Six arms of a small drone are pressed between the belly and this plate, which also carries the control boards; bare wiring may touch it. Taking x across and y aft from the midpoint of the middle motors, in mm, it meets M3 arm bolts at (±20.4, -100.8), (±31.0, -37.1), (±17.5, -41.3), (±11.3, 30.0) and (±9.5, 15.8), 5.5 mm posts with M3 screws at (±29.3, -104.7) and (±21.2, 23.9), and M3 board holes on 30.5 x 30.5 and 35.5 x 61.5 mm round (0, -18.4), while the arms, 18, 19.4 and 19.2 mm wide and swept 23.5° forward, 17.2° and 58.5° back, leave its edge at (±33.7, -106.6), (±35.8, -35.7) and (±18.5, 30.5). The yearly need is 3,000, and in a hard landing a middle arm presses up on the edge with 144 N and the load on the boards' seat reaches 16.5 N.

The edge over an arm is the place to size. Over a middle arm it stands 5 mm outside the nearest bolt, so 144 N bends it with 720 N mm. Across 19.4 mm less a 3.2 mm hole, a 2 mm plate sees 720 / 10.8 = 67 MPa. FR4 takes 340 MPa and does not conduct, and it can be drilled and routed on a board line without tooling.

Square-cut lobes cover each arm's full width. Past the front arms nothing needs support, so the plate stops there in a hollow curve. Between the roots, large windows leave a 7 mm spine down the middle that forks toward the front arms. They keep clear of the bolts, posts and board holes, which all need solid sheet around them. Window corners are rounded to 2.5 mm beside the spine. A 17 mm hole lies between the middle arms.

The part in CadQuery (millimetres):

```python
"""Clamp plate."""

import math

import cadquery as cq

PLATE_T = 2
INSIDE_R = 1  # inside corners of windows and outlines
M3_HOLE = 3.2
FRONT_MOTOR, FRONT_SWEEP = (99, -135), -23.5
MIDDLE_MOTOR, MIDDLE_SWEEP = (151, 0), 17.2
REAR_MOTOR, REAR_SWEEP = (77, 126), 58.5
FRONT_HALF = 9
FRONT_BOLTS, FRONT_POST, FRONT_LOBE = [(-85.7, 0)], (-76, 0), -71.2
MIDDLE_HALF = 9.7
MIDDLE_BOLTS, MIDDLE_LOBE = [(-125.6, 0), (-139.8, 0)], -120.6
REAR_HALF = 9.6
REAR_BOLTS, REAR_POST, REAR_LOBE = [(-116.2, 5.8), (-129.2, 0)], (-116.2, -5.8), -112
BODY_HALF = 26.7
TAIL_Y = 32.2
MIDDLE_LOBE_Y = (-19.3, -58.3)
FRONT_LOBE_Y = (-88.8, -117.4)
BOARD_Y = -18.4
BOARD_SQUARE = 30.5  # the standard M3 square of flight controllers and power boards
LONG_BOARD = (35.5, 61.5)
CLAMP_NOSE_Y = -109
CLAMP_TAIL_WINDOW_Y, CLAMP_TAIL_WINDOW = 4.4, (21.5, 7.6, 3)
SPINE_HALF = 3.5
CLAMP_HOLE_Y, CLAMP_HOLE_D = -39.7, 17
CLAMP_R = 2.5
CLAMP_REAR_WINDOW = [(SPINE_HALF, -9.5), (12, -3.5), (20, -22.5), (13.5, -27.5), (SPINE_HALF, -27.5)]
CLAMP_FRONT_WINDOW = [(SPINE_HALF, -54.5), (16.5, -54.5), (21.2, -59), (21.2, -87.5), (15, -93.7), (SPINE_HALF, -86.4)]
CLAMP_FORK_WINDOW = [(0, -94), (14.5, -103), (-14.5, -103)]
FRONT, MIDDLE, REAR = (FRONT_MOTOR, FRONT_SWEEP), (MIDDLE_MOTOR, MIDDLE_SWEEP), (REAR_MOTOR, REAR_SWEEP)


def on_arm(arm, point):
    """Where a point of a right arm lies in the frame."""
    motor, sweep = arm
    c, s = math.cos(math.radians(sweep)), math.sin(math.radians(sweep))
    return motor[0] + point[0] * c - point[1] * s, motor[1] + point[0] * s + point[1] * c


def both_sides(points):
    return [(side * x, y) for x, y in points for side in (1, -1)]


BOLTS = both_sides([on_arm(arm, bolt) for arm, bolts in ((FRONT, FRONT_BOLTS), (MIDDLE, MIDDLE_BOLTS), (REAR, REAR_BOLTS)) for bolt in bolts])
EAR_POSTS, TAIL_POSTS = both_sides([on_arm(FRONT, FRONT_POST)]), both_sides([on_arm(REAR, REAR_POST)])
BODY_POSTS = EAR_POSTS + TAIL_POSTS


def rounded(corners, radius):
    """A window's body through corners (x, y), rounded to radius."""
    return cq.Workplane("XY").polyline(corners).close().extrude(PLATE_T).edges("|Z").fillet(radius)


def mirrored(side):
    """The corners of a plate's right side, then those of its left."""
    return [*side, *[(-x, y) for x, y in reversed(side)]]


def hollow_end(corner, y):
    """The disc that hollows a plate's end from corner to corner, as far as y in the middle."""
    rise = corner[1] - y
    radius = (corner[0] ** 2 + rise**2) / (2 * rise)
    return cq.Workplane("XY").center(0, y + radius).circle(abs(radius)).extrude(PLATE_T)


LOBES = [
    on_arm(REAR, (REAR_LOBE, REAR_HALF)),
    (BODY_HALF, on_arm(REAR, (REAR_LOBE, -REAR_HALF))[1]),
    (BODY_HALF, MIDDLE_LOBE_Y[0]),
    on_arm(MIDDLE, (MIDDLE_LOBE, MIDDLE_HALF)),
    on_arm(MIDDLE, (MIDDLE_LOBE, -MIDDLE_HALF)),
    (BODY_HALF, MIDDLE_LOBE_Y[1]),
    (BODY_HALF, FRONT_LOBE_Y[0]),
    on_arm(FRONT, (FRONT_LOBE, FRONT_HALF)),
    on_arm(FRONT, (FRONT_LOBE, -FRONT_HALF)),
]
INSIDE_CORNERS_Y = (*MIDDLE_LOBE_Y, FRONT_LOBE_Y[0])


def stack_holes():
    """Holes that belly and clamp plate share: arm bolts, post screws and both board patterns.

    A board stands on the clamp plate alone. Its screws' heads lie between the plates, and the 2 mm key reaches them through the belly's holes.
    """
    holes = cq.Workplane("XY").pushPoints(BOLTS + BODY_POSTS).circle(M3_HOLE / 2).extrude(PLATE_T)
    holes = holes.center(0, BOARD_Y)
    for pattern in ((BOARD_SQUARE, BOARD_SQUARE), LONG_BOARD):
        holes = holes.rarray(*pattern, 2, 2).circle(M3_HOLE / 2).extrude(PLATE_T)
    return holes


plate = (
    cq.Workplane("XY")
    .polyline(mirrored(LOBES))
    .close()
    .extrude(PLATE_T)
    .edges("|Z")
    .filter(lambda e: any(abs(e.Center().y - y) < 0.01 for y in INSIDE_CORNERS_Y))
    .fillet(INSIDE_R)
    .cut(hollow_end(LOBES[0], TAIL_Y))
    .cut(hollow_end(LOBES[-1], CLAMP_NOSE_Y))
)

for window in (CLAMP_REAR_WINDOW, CLAMP_FRONT_WINDOW):
    side_window = rounded(window, CLAMP_R)
    plate = plate.cut(side_window).cut(side_window.mirror("YZ"))
plate = plate.cut(rounded(CLAMP_FORK_WINDOW, INSIDE_R))

width, height, corner_r = CLAMP_TAIL_WINDOW
tail_window = (
    cq.Workplane("XY")
    .center(0, CLAMP_TAIL_WINDOW_Y)
    .rect(width, height)
    .extrude(PLATE_T)
    .edges("|Z")
    .fillet(corner_r)
)
clamp_hole = cq.Workplane("XY").center(0, CLAMP_HOLE_Y).circle(CLAMP_HOLE_D / 2).extrude(PLATE_T)

result = plate.cut(tail_window).cut(clamp_hole).cut(stack_holes())
```
